This shaft turns a robot's head through 180° and lets its wiring through. Datum: underside of the fixed neck plate, z up, angles about the axis.

- Bearings 25 × 37 × 7 mm at z −24.5 to −17.5 and −7.5 to −0.5. A wave spring, 2 mm high when fitted, pushes up on the lower inner ring and needs something to stand on.
- The plate is 3 mm thick with a 33 mm hole.
- The gear has a 32 mm bore and a web from z 17 to 20. Four M3 screws come from below on a 41 mm circle, first at 22.5°. A 3 mm peg, 2 mm high, stands on the web at 170° on that circle.
- The head's fork lies on z 35, with an 18 mm opening and four M4 screws on 41 mm, first at 45°.
- Six leads, 3 to 4.5 mm thick.

Loads: 12 N m tilting, 90 N down, 3 N m twist. Slow motion indoors; 1,500 a year.

Tilting governs. At the upper bearing the 25 mm tube with an 18 mm bore has a section modulus of 1,122 mm³, so 12 N m gives 11 MPa. Aluminium is ample, and it is light and quick to turn. The bore matches the fork's opening and takes all six leads.

The bearing seat is 25 mm, turned to h6. A 28 mm shoulder rests on the upper inner ring without touching the outer one, and passes the plate's hole. Below the lower bearing a groove takes a standard circlip, 2 mm down, on which the wave spring stands.

At the top a 49 mm flange, 15 mm thick, serves both neighbours. A 31.9 mm spigot centres the gear under it, and the fork bolts on top. The M3 and M4 threads share one circle at staggered angles and run right through. A 3.4 mm hole takes the peg, so the gear fits one way only. Seats, groove and flange are turned in one chucking, which keeps them true to each other.

The model, in FreeCAD:

```python
"""Pan shaft."""

import math
import FreeCAD as App
import Part
from FreeCAD import Vector

WEB = 3
WEB_Z = 17
GEAR_BORE = 32
FLANGE_D = 49
FLANGE_PCD = 41
GEAR_PEG, GEAR_PEG_ANGLE = (3, 2), 170  # lets the gear on its flange one way only
END_PLAY = 0.5  # of a pack of bearings in its housing
PAN_BEARING = (25, 37, 7)
PAN_SPACER = 10
PAN_BORE = 18
PAN_TOP = 35
WAVE_SPRING = (25.3, 28.8, 0.4, 2)


def polar(r, angle):
    return r * math.cos(math.radians(angle)), r * math.sin(math.radians(angle))


def circle_of(pcd, count, first=0):
    return [polar(pcd / 2, first + k * 360 / count) for k in range(count)]


def profile(points):
    """Half section (r, z) of a round piece."""
    return Part.Face(Part.makePolygon([Vector(r, 0, z) for r, z in points + points[:1]]))


def drill(d, spots, z, depth):
    """Holes at the spots, from height z upwards."""
    return [Part.makeCylinder(d / 2, depth, Vector(x, y, z)) for x, y in spots]


GEAR_KEY = polar(FLANGE_PCD / 2, GEAR_PEG_ANGLE)
FLANGE_HOLES, GEAR_HOLES = circle_of(FLANGE_PCD, 4, 45), circle_of(FLANGE_PCD, 4, 22.5)


def stepped(steps, lead):
    """Edge of a row of cylinders as (r, z), with a chamfer of that sign at both ends."""
    points = [(d / 2, z) for d, z0, z1 in steps for z in (z0, z1)]
    (r0, z0), (r1, z1) = points[0], points[-1]
    return [(r0 - lead, z0), (r0, z0 + abs(lead)), *points[1:-1], (r1, z1 - abs(lead)), (r1 - lead, z1)]


def turn(outside, inside):
    section = profile(stepped(outside, LEAD) + stepped(inside, -LEAD)[::-1])
    return section.revolve(Vector(0, 0, 0), Vector(0, 0, 1), 360)


LEAD = 0.4
PAN_SEAT = -END_PLAY - 2 * PAN_BEARING[2] - PAN_SPACER
PAN_CLIP_Z = PAN_SEAT - WAVE_SPRING[3]  # below the housing, where pliers reach it
FLANGE_Z = WEB_Z + WEB
PEG_HOLE = GEAR_PEG[0] + 0.4

shaft = turn(
    [
        (PAN_BEARING[0] - 0.05, PAN_CLIP_Z - 3.5, PAN_CLIP_Z - 1.3),
        (23.9, PAN_CLIP_Z - 1.3, PAN_CLIP_Z),  # groove for DIN 471 25
        (PAN_BEARING[0], PAN_CLIP_Z, -END_PLAY),
        (28, -END_PLAY, WEB_Z),
        (GEAR_BORE - 0.1, WEB_Z, FLANGE_Z),
        (FLANGE_D, FLANGE_Z, PAN_TOP),
    ],
    [(PAN_BORE, PAN_CLIP_Z - 3.5, PAN_TOP)],
)
holes = drill(3, GEAR_HOLES, FLANGE_Z, PAN_TOP)
holes += drill(4, FLANGE_HOLES, FLANGE_Z, PAN_TOP)
holes += drill(PEG_HOLE, [GEAR_KEY], FLANGE_Z, PAN_TOP)

result = shaft.cut(holes)
Part.show(result)
```
